Design the duct that feeds secondary air to four burner tubes at the left of a firebox and holds their ends. Coordinates: x from the firebox centre, y back from the stove's front edge, z from the hearth.

It is welded to the side wall (inner face x -299) and back wall (y 489), which meet in a 5 mm inside radius. A corner post ends at y 93. The back wall has slots 14.4 x 3.6 at x -273, z 387.5 and 474.5. Air arrives from a rear duct 39 deep, z 386–476, ending at x -256.

Tubes are 25 mm in diameter, centred at y/z 173/442, 256/439, 339/436 and 422/433. Each has a 5 mm wide entry and a notch at x -257.5, tapering from 4.4 to 2.7, that must wedge when turned 30°. They carry a 506 mm wide baffle; this end bears about 17 N. Wall bricks reach z 381. A brick retainer needs an M5 weld nut with a 7 mm collar at y 256, z 403. Flame heat; 1,500 yearly.

The side wall can close the duct, so this is an open channel, 43 mm wide and 90 mm high, laser-cut and bent from 3 mm S235. The web stands at x -256, leaving the baffle 3 mm.

The tube holes are 25.5 mm. Each keeps a small key, 4 mm high, cut in the same pass. The sheet's 3 mm thickness lies between the notch's 4.4 and 2.7 mm, so turning the tube jams it without a separate fastener.

A 33 x 56 mm opening at the rear end lets air in from the rear duct. Two tabs, 14 mm wide, enter the back wall's slots and set the height for welding. The rear corners are chamfered 5 mm for the wall's inside bend, so that the chamfers end where the bend begins; with 3.5 mm their ends would foul the 5 mm radius by 0.2 mm. A 7 mm hole takes the weld nut's collar.

The model, in CadQuery:

```python
"""Left channel.

x 0 is the web's face towards the fire, at x -256 in the brief; z 0 is the underside, at z 386; y is as in the brief.
"""

from math import cos, radians, sin
import cadquery as cq

STOUT = 3
PLATE = 5
NUT_HOLE = 7  # takes the collar of a DIN 929 M5 weld nut
BACK = 494
INNER_BACK = BACK - PLATE
CHANNEL_TAB_X = 17
CHANNEL_TAB_W = 14
POST_Y = 93
SIDE_W = 43
CHANNEL_W = 39
CHANNEL_H = 90
CHANNEL_Z = 386
TUBE_D = 25
TUBE_PITCH = 83
TUBE_SLOPE = 2
TUBE_AT = (173, 442)
TUBES = [(TUBE_AT[0] + i * TUBE_PITCH * cos(radians(TUBE_SLOPE)), TUBE_AT[1] - i * TUBE_PITCH * sin(radians(TUBE_SLOPE))) for i in range(4)]
RETAINER_SCREW = 17

length = INNER_BACK - POST_Y

inside = (
    cq.Workplane("XY")
    .box(SIDE_W - STOUT, length, CHANNEL_H - 2 * STOUT, centered=False)
    .edges("|Y and >X")
    .fillet(STOUT)
    .translate((-SIDE_W, POST_Y, STOUT))
)
channel = (
    cq.Workplane("XY")
    .box(SIDE_W, length, CHANNEL_H, centered=False)
    .edges("|Y and >X")
    .fillet(2 * STOUT)
    .translate((-SIDE_W, POST_Y, 0))
    .cut(inside)
    .edges("|Z and >Y and <X")
    .chamfer(5)  # ends where the wall's inside bend begins
)

tube_holes = (
    cq.Workplane("YZ")
    .pushPoints([(y, z - CHANNEL_Z) for y, z in TUBES])
    .circle(TUBE_D / 2 + 0.25)
    .extrude(-STOUT)
)
keys = (
    cq.Workplane("YZ")
    .pushPoints([(y - TUBE_D / 2, z - CHANNEL_Z) for y, z in TUBES])
    .rect(6, 4)
    .extrude(-STOUT)
)
opening = (  # from the rear channel
    cq.Workplane("YZ")
    .center(INNER_BACK, CHANNEL_H / 2)
    .rect(2 * CHANNEL_W - 12, 56)
    .extrude(-STOUT)
    .edges("|X")
    .fillet(4)
)
nut_hole = (
    cq.Workplane("YZ")
    .center(TUBES[1][0], RETAINER_SCREW)
    .circle(NUT_HOLE / 2)
    .extrude(-STOUT)
)
tabs = (
    cq.Workplane("XY")
    .pushPoints([(-CHANNEL_TAB_X, INNER_BACK, z) for z in (0, CHANNEL_H - STOUT)])
    .box(CHANNEL_TAB_W, PLATE, STOUT, centered=(True, False, False))
)

result = channel.cut(tube_holes.cut(keys)).cut(opening).cut(nut_hole).union(tabs)
```
